Design the piece that joins a swing arm's beam to its round hub. The hub is a vertical tube 95.25 mm across, from 4 to 120 mm above the column's top. The beam is a box tube 63.5 wide, 88.9 high and 4.76 mm thick. It spans 25 to 114 mm in height, and its square-sawn end stops 57.2 mm from the hub's axis.

In work the beam pulls on the hub with 14 kN. When the arm's elbow is bent square, up to 2.2 kN·m of twist comes along the beam as well. This happens 1.25 million times in ten years, so the joint must be kind to its welds. Stay within the hub's height and width. Annual need: 300.

Twist travels in the beam's four walls, so all four must reach the hub. A square end doesn't: the gap is 9.5 mm at the middle but almost 20 mm at the side walls, where the hub curves away. A block hollowed to the hub closes that gap.

I saw it from 76.2 × 25.4 mm flat bar in S355, 104 mm long, and mill a 95.25 mm round hollow along its length. That leaves 9.53 mm at the middle and a cradle 71 mm wide. The flat back takes the beam's end. It stands 6.3 mm proud at each side, 5.5 mm above and 9.5 mm below, so a fillet weld can run all round. The hollow can be welded to the hub along both long edges and across the lower end.

At 300 a year, one cut on the mill costs less than a forging's dies.

The part in CadQuery (millimetres):

```python
"""Hub plate, lying on its flat back: x points up the hub, from 67.55 mm above the column's top, and z points to the hub's axis."""

import cadquery as cq

PLATE = 9.53
HUB_D = 95.25
END_PLATE_WIDTH = 76.2
HUB_PLATE_HEIGHT = 104
END_PLATE_THICK = 25.4  # before it is hollowed to the hub, so that the beam's side walls are carried to it too
height = HUB_PLATE_HEIGHT
d = HUB_D

hub = (
    cq.Workplane("YZ")
    .center(0, PLATE + d / 2)
    .circle(d / 2)
    .extrude(height / 2, both=True)
)

result = (
    cq.Workplane("XY")
    .box(height, END_PLATE_WIDTH, END_PLATE_THICK, centered=(True, True, False))
    .cut(hub)
)
```
